- Closes the rear of a servo motor over its encoder and wiring, and comes off for service.
- Datum: the shield's open face, z = 0, with +z toward the shaft end.
- Shield: bore 79, at least 6 mm deep, with a lead-in; four M4 threads at radius 43.7, at 45, 135, 225 and 315 degrees. The shield is about 85 mm across, with a rib at each screw.
- Inside: the encoder ends 1 mm in front of the face. Loops of leads reach z = -6 within a radius of 32 mm.
- The cover may reach z = -30.
- IP65, painted parts round it, oil mist, 40 °C ambient. No load but handling.
- The joint sticks after years of service and must then open without damage to the sealing faces.
- 5,000 a year.

A thin cup with a flange suits die casting, and A380 fills its 2.5 mm walls.

The cup is 76.5 mm across and 13.5 mm deep outside. Its floor lies 11 mm behind the shield's face, about 5 mm clear of the lead loops. A 2.5 mm rim follows the shield's outline, with an ear at each M4 screw.

The seal is an O-ring in the side of a spigot 6 mm long, so it does not depend on how evenly four screws pull the rim down. The groove leaves 1.65 mm for a 2 mm cord, which squeezes it by 17.5 %. About 1.9 mm of wall remains under the groove. The spigot is turned after casting, to 78.9 mm.

Two shallow notches under the rim, 1.2 mm deep, take a blade. It levers on the rim, away from the sealed bore. A raised lug stands on top.

The model, in build123d:

```python
"""Cover, drawn in the motor's place: z = 0 is the motor's mounting face, so the shield's open face, the brief's datum, lies at z = -191. y is up."""

import functools
import math
from build123d import *

FLANGE = 98
COLLAR_END, SHIELD_END = -149.5, -191
DRUM_D, DRUM_DRAFT = 85.4, 0.6
RIB_AT, RIB_R, RIB_FILLET = 43.7, 4.4, 1.5
RING_GROOVE_W = 2.65
RING_GROOVE_DEPTH = 1.65
COVER_RIM, COVER_END, COVER_D, COVER_WALL, COVER_EDGE = 2.5, -204.5, 76.5, 2.5, 1.2
LUG_W, LUG_TOP = 14, 42
COVER_JOINT_D, COVER_JOINT_L, COVER_HOLE, COVER_STOCK = 79, 6, 4.3, 0.8
PRY_R, PRY_ANGLES, PRY_D, PRY_DEPTH = 44.3, (250, 290), 8, 1.2  # notches for a blade, underneath
DIAGONALS = (45, 135, 225, 315)
TOP = (Align.CENTER, Align.CENTER, Align.MAX)


def polar(radius, angle):
    return radius * math.cos(math.radians(angle)), radius * math.sin(math.radians(angle))


def lean(length, angle):
    return abs(length) * math.tan(math.radians(angle))


def outline(points, plane=Plane.XZ):
    """A closed sketch through (u, v) or (u, v, corner radius); on the XZ plane it is a half section to revolve."""
    with BuildSketch(plane) as sketch:
        with BuildLine():
            Polyline(*[p[:2] for p in points], close=True)
        make_face()
        for u, v, radius in (p for p in points if len(p) == 3):
            fillet(sketch.vertices().sort_by_distance((u, v, 0))[0], radius)
    return sketch.sketch


def rearward(section, to, draft):
    """A section that is symmetric in x, drawn out to z = to with draft."""
    face = section.face()
    z = face.center().Z
    return Solid.extrude_taper(face, (0, 0, z - to), draft).rotate(Axis((0, 0, z), (0, 1, 0)), 180)


RIBS = [polar(RIB_AT, a) for a in DIAGONALS]


def drum_section(z, less=0):
    """The shield's drum with its four screw ribs; the cover's rim has the same outline."""
    with BuildSketch(Plane.XY.offset(z)) as section:
        Circle(DRUM_D / 2 - less)
        with Locations(*RIBS):
            Circle(RIB_R - less / 2)
        fillet([v for v in section.vertices() if abs(math.hypot(v.X, v.Y) - DRUM_D / 2 + less) < 0.01 and abs(v.Y) > 1], RIB_FILLET)
    return section.sketch


def groove(d, z):
    """Half section of the groove for a large O-ring, in a spigot of diameter d."""
    r, half = d / 2, RING_GROOVE_W / 2
    return outline([(r - RING_GROOVE_DEPTH, z - half), (r + 1, z - half), (r + 1, z + half), (r - RING_GROOVE_DEPTH, z + half)])


@functools.cache
def cover_casting():
    """The cover as it leaves the die, with its machining stock."""
    face, rim, nose = SHIELD_END + COVER_STOCK, SHIELD_END - COVER_RIM, SHIELD_END + COVER_JOINT_L
    r, inside = COVER_D / 2, COVER_D / 2 - COVER_WALL
    with BuildPart() as casting:
        add(rearward(drum_section(face, lean(SHIELD_END - COLLAR_END, DRUM_DRAFT)), rim, 1.5))
        revolve(outline([(0, COVER_END), (r - 0.4, COVER_END, COVER_EDGE), (r, rim, 0.8), (r + 1.5, rim), (r + 1.5, rim + 1), (0, rim + 1)]), Axis.Z)
        with BuildSketch(Plane.XY.offset(rim)) as lug:
            Circle(LUG_TOP)
            with Locations((0, inside - 3)):
                Rectangle(LUG_W, 15, align=(Align.CENTER, Align.MIN), mode=Mode.INTERSECT)
            fillet(lug.vertices().group_by(Axis.Y)[-1], 1.2)
        extrude(amount=COVER_END - rim, taper=2)
        revolve(outline([(0, face), (COVER_JOINT_D / 2 + 0.5, face), (COVER_JOINT_D / 2 + 0.3, nose), (0, nose)]), Axis.Z)
        revolve(outline([(0, nose), (inside + 0.3, nose), (inside - 0.4, COVER_END + COVER_WALL, 1), (0, COVER_END + COVER_WALL)]),
                Axis.Z, mode=Mode.SUBTRACT)
    return casting.part


COVER_GROOVE_Z = SHIELD_END + 3
COVER_SPIGOT = [(COVER_JOINT_D / 2 - 0.45, SHIELD_END + COVER_JOINT_L), (COVER_JOINT_D / 2 - 0.05, SHIELD_END + COVER_JOINT_L - 0.8),
                (COVER_JOINT_D / 2 - 0.05, SHIELD_END)]
PRY_NOTCHES = [polar(PRY_R, a) for a in PRY_ANGLES]

with BuildPart() as cover:
    add(cover_casting())
    revolve(outline([*COVER_SPIGOT, (FLANGE, SHIELD_END), (FLANGE, SHIELD_END + COVER_JOINT_L)]), Axis.Z, mode=Mode.SUBTRACT)
    revolve(groove(COVER_JOINT_D, COVER_GROOVE_Z), Axis.Z, mode=Mode.SUBTRACT)
    with Locations(*[(x, y, SHIELD_END) for x, y in RIBS]):
        Cylinder(COVER_HOLE / 2, COVER_RIM, align=TOP, mode=Mode.SUBTRACT)
    with Locations(*[(x, y, SHIELD_END) for x, y in PRY_NOTCHES]):
        Cylinder(PRY_D / 2, PRY_DEPTH, align=TOP, mode=Mode.SUBTRACT)

result = cover.part
```
